- Carries the moulding under a dresser's top round the head of the left front post.
- Datum: the post's front face, at the underside of the top. The post is 54 wide.
- On the right, the front rail's face lies 9 behind the datum. The moulding along it meets this piece in an inside mitre.
- On the left, the moulding along the dresser's end meets it in an outside mitre at the post's corner.
- Those two runs are 24 high and project 20. From the top down they have a 5 mm band, a quarter hollow of 15 radius, and a foot 4 high that projects 5.
- Hands and dusters touch it; it bears no load.
- Pale oak, 600 a year.

The awkward part is the step on the right, where the moulding turns back only 9 mm before it meets the front rail. A separate return that short would be a sliver with a 9 mm glue face. So the cap and its return are one piece of oak.

The section is cut along the front and again along the right side, and the two hollows meet in a crisp outside corner. That leaves two mitres to saw: an outside one on the left, from the post's corner, and an inside one on the right, from the rail's face.

The piece is 94 wide across its nose and 24 high. It is glued to the full 54 mm of the post's face, to the 9 mm return and to the underside of the top.

The part in CadQuery (millimetres):

```python
"""Left crown cap. The crown across a post, with its short return to the front run."""

import cadquery as cq

POST = 54
SETBACK = 9
CROWN_H, CROWN_OUT, CROWN_COVE, CROWN_BAND = 24, 20, 15, 5


def cove(plane, nose, length):
    """The crown's cove, to be cut from the piece being built."""
    return (
        cq.Workplane(plane)
        .center(nose, -CROWN_BAND - CROWN_H)
        .slot2D(2 * CROWN_H, 2 * CROWN_COVE, 90)
        .extrude(length, both=True)
    )


face, nose = POST / 2, POST / 2 + CROWN_OUT
result = (
    cq.Workplane("XY")
    .polyline([(nose, -CROWN_OUT), (-nose, -CROWN_OUT), (-face, 0), (face, 0), (face, SETBACK),
               (nose, SETBACK - CROWN_OUT)])
    .close()
    .extrude(-CROWN_H)
    .cut(cove("YZ", -CROWN_OUT, POST))
    .cut(cove("XZ", nose, POST))
)
```
